- One of two long upright webs in a robot's welded floor stand; 800 a year.
- Below: a floor plate 480 mm long. Above: a top plate 370 mm long, centred over it. The clear height between them is 206 mm.
- Two cross webs, 10 mm thick, butt against its inner face over the full height, 150 to 160 mm either side of the middle.
- The pair shares a tipping moment of 1.8 kN m along its length, plus 175 kg of robot.
- The ends stay open to touch.

Both plates need support near their ends, and they differ in length by 110 mm, so the web is a trapezium: 468 mm long at the foot and 358 mm at the top. It stops 6 mm short of each plate's end, which leaves a ledge for the fillet weld to run round.

An upright toe of 8 mm at each lower corner gives the fillet weld a square end to run round. Without it the end would lean in by 15 degrees from the floor plate up, which could be welded too. The ends slant from the top of the toe to the top plate.

In 10 mm S235 the two webs see about 1.8 × 10⁶ / (2 × 10 × 358² / 6) = 4 MPa at their shortest section, so strength is no issue. Laser cutting gives the whole outline with no tooling. Only the two slanted ends stay exposed after welding, and only those are broken by 0.4 mm, with the web held in soft jaws.

CAD program (FreeCAD, mm):

```python
"""Pedestal side, lying flat: x runs along it from its middle, y up from the floor plate, z through its thickness."""

import FreeCAD as App
import Part
from FreeCAD import Vector

PEDESTAL_H = 240
FOOT = (480, 450)
FOOT_T = 15
TOP = 370
TOP_T = 19
WEB_T = 10

WEB_H, WEB_FOOT, WEB_TOP, WEB_TOE = PEDESTAL_H - FOOT_T - TOP_T, FOOT[0] / 2 - 6, TOP / 2 - 6, 8

corners = [(-WEB_FOOT, 0), (WEB_FOOT, 0), (WEB_FOOT, WEB_TOE), (WEB_TOP, WEB_H), (-WEB_TOP, WEB_H), (-WEB_FOOT, WEB_TOE)]
points = [Vector(x, y, 0) for x, y in corners]
outline = Part.Face(Part.makePolygon(points + points[:1]))

result = outline.extrude(Vector(0, 0, WEB_T))
Part.show(result)
```
